- Stops the rear edge of a hand-moved filter slider from lifting out of its open track. The knob's stem already holds the front edge.
- Datum: the middle of the slider's top face; x along the travel, y toward the rear.
- Slider: rear edge at y 41.5, with two holes for M3 screws at x ±15, y 33. Filters lift out of pockets that reach y 26.2.
- Track's rear wall: inner face at y 42.
- Above: a flat steel shelf, 27 mm over the slider, with a 58 mm hole centred over the slider's middle position.
- Travel: 54 mm each way.
- Detent: a 5 mm ball in the slider drops into 3 mm holes in the track wall, and must not be lifted out of them.
- Load: 12 N pressed down on the knob, 8.5 mm ahead of the slider, lifts the rear by 12 x 8.5/82 = 1.2 N.
- It sits near a camera lens. Make 500 a year.

The force is about 1 N, so what matters is reaching up to the shelf without covering the filters. One piece of 1 mm DC01 does that: a flat strip with two tabs bent up, coated matt black because it is close to the lens.

The tabs stand 25.8 mm high under a 27 mm gap. The slider runs free, yet its rear can rise only 1.2 mm. At that height the ball sits only 0.02 mm deep in its hole, so the click there is to be tested.

Each tab is 24 mm wide and they stand 90 mm apart, so they limit end-to-end tipping too. Their outer faces are at y 41, 1 mm clear of the track wall. The shelf's hole reaches only 29 mm from its centre, so the tabs stay under solid sheet through the whole travel.

The strip starts at y 28, 1.8 mm behind the pockets, and filters lift out past it. Two 3.4 mm holes take the screws.

CAD program (FreeCAD, mm):

```python
"""Slider keeper."""

import math
import FreeCAD as App
import Part
from FreeCAD import Vector

THIN = 1
M3_CLEAR = 3.4
TRAY_H = 40
SLIDER_T = 12
KEEPER_L, KEEPER_Y, KEEPER_TAB, KEEPER_SCREW = 114, (28, 41), 24, (15, 33)
SIDES = (-1, 1)
KEEPER_SCREWS = [Vector(s * KEEPER_SCREW[0], KEEPER_SCREW[1], THIN) for s in SIDES]


def block(x, y, z):
    """A box between two x, two y and two z."""
    return Part.makeBox(x[1] - x[0], y[1] - y[0], z[1] - z[0], Vector(x[0], y[0], z[0]))


def pierce(shape, places, size, depth=7):
    """A hole (size is a diameter) through the sheet at each place."""
    return shape.cut([Part.makeCylinder(size / 2, depth, p, Vector(0, 0, -1)) for p in places])


def folded(y, height, width, t):
    """A strip of sheet that runs along y and is bent up at its far end."""
    x = -width / 2
    near, far = y
    bend_y, bend_z = far - 2 * t, 2 * t  # centre of the bend

    def on_bend(radius):
        d = radius * math.sqrt(0.5)
        return Vector(x, bend_y + d, bend_z - d)

    a = Vector(x, near, 0)
    b = Vector(x, bend_y, 0)
    c = Vector(x, far, bend_z)
    d = Vector(x, far, height)
    e = Vector(x, far - t, height)
    f = Vector(x, far - t, bend_z)
    g = Vector(x, bend_y, t)
    h = Vector(x, near, t)
    profile = Part.Wire([
        Part.LineSegment(a, b).toShape(),
        Part.Arc(b, on_bend(2 * t), c).toShape(),
        Part.LineSegment(c, d).toShape(),
        Part.LineSegment(d, e).toShape(),
        Part.LineSegment(e, f).toShape(),
        Part.Arc(f, on_bend(t), g).toShape(),
        Part.LineSegment(g, h).toShape(),
        Part.LineSegment(h, a).toShape(),
    ])
    return Part.Face(profile).extrude(Vector(width, 0, 0))


height = TRAY_H - THIN - SLIDER_T - 1.2
keeper = block((-KEEPER_L / 2, KEEPER_L / 2), (KEEPER_Y[0], KEEPER_Y[1] - 2 * THIN), (0, THIN))
tab = folded(KEEPER_Y, height, KEEPER_TAB, THIN)
tabs = [tab.translated(Vector(s * (KEEPER_L - KEEPER_TAB) / 2, 0, 0)) for s in SIDES]
keeper = keeper.multiFuse(tabs).removeSplitter()

result = pierce(keeper, KEEPER_SCREWS, M3_CLEAR)
Part.show(result)
```
